We need a zero pointer for the tool axis of a dough-scoring robot, 500 a year. It stays still while a tool disc turns beneath it.

Use the joint between disc and reducer as datum, heights upward, distances from the tool axis. The reducer's flange has a flat 90 mm from the axis, 60 mm wide, from 31.5 to 53.5 mm up. Two M4 threads sit in it at 42 mm, 14 mm either side of centre. Below the flange the reducer's case is 80 mm in radius, and so is the disc. The disc's mark is a 3 mm dimple 5 mm below the datum. An oil plug on the disc sweeps out to radius 84, starting 6.5 mm below the datum.

Expect water, flour and the odd knock, but no working load.

Flat and mark lie one above the other, so a flat plate reaches from one to the other without a bend. It is laser cut from 2 mm stainless 304, which stands the washing bare.

The head is 44 mm wide, takes both M4 screws in 4.5 mm holes and fits on the 60 mm flat. From there a 20 mm wide tongue hangs down in front of the case to 2 mm below the joint.

It ends above the dimple, so the mark can be seen under a V-notch 6 mm wide and 4 mm deep. It also ends above the oil plug, which passes freely. The tongue stands 10 mm off the disc, so the crew must sight it squarely.

The model, in build123d:

```python
"""Tool sync plate. At the zero of the tool axis its notch stands over the tool disc's mark.

It is drawn lying down: Y is the height above the joint between disc and reducer, X = 0 is the flat's centre line,
and Z runs outward from the flange's flat, which is 90 mm from the tool axis.
"""

import math
from collections import namedtuple
from build123d import *

UP = (0, 0, 1)
SIDES = (1, -1)  # right, left, as one faces the plate from outside
BASE_LUG_TOP = 255
TURRET_RIM = 297
TURRET_R = 237
TOOL_SYNC_SCREWS = [(side * 14, 42) for side in SIDES]


def outline(*corners):
    """A sketch through corners (u, v), or (u, v, radius) where they are rounded."""
    if sum(a[0] * b[1] - a[1] * b[0] for a, b in zip(corners, corners[1:] + corners[:1])) < 0:
        corners = corners[::-1]
    points, turns = [Vector(c[:2]) for c in corners], []
    for corner, before, at, after in zip(corners, points[-1:] + points, points, points[1:] + points[:1]):
        back, on = (before - at).normalized(), (after - at).normalized()
        half, r = math.radians(back.get_angle(on)) / 2, sum(corner[2:])
        turns.append((at + back * r / math.tan(half), at + (back + on).normalized() * (r / math.sin(half) - r), at + on * r / math.tan(half)) if r else (at,))
    edges = []
    for turn, following in zip(turns, turns[1:] + turns[:1]):
        edges += [Edge.make_three_point_arc(*turn)] if turn[1:] else []
        edges.append(Edge.make_line(turn[-1], following[0]))
    return Face(Wire(edges))


Fold = namedtuple("Fold", "plane corners thick radius")
TURN_SYNC_PLATE = Fold(Plane.XZ, [(-286, BASE_LUG_TOP), (-TURRET_R - 4, BASE_LUG_TOP), (-TURRET_R - 4, TURRET_RIM + 10)], 2, 2)


def plate(sketch, thick, *holes):
    """A flat piece with round holes, each (diameter, spots)."""
    with BuildPart() as piece:
        extrude(sketch, thick, dir=UP)
        for d, spots in holes:
            with Locations(*spots):
                Hole(d / 2)
    return piece.part


half = [(3, -2), (10, -2, 2), (10, 26, 3), (22, 34, 3), (22, 50, 4)]

result = plate(outline((0, 2), *half, *[(-u, *rest) for u, *rest in half[::-1]]), TURN_SYNC_PLATE.thick, (4.5, TOOL_SYNC_SCREWS))
```
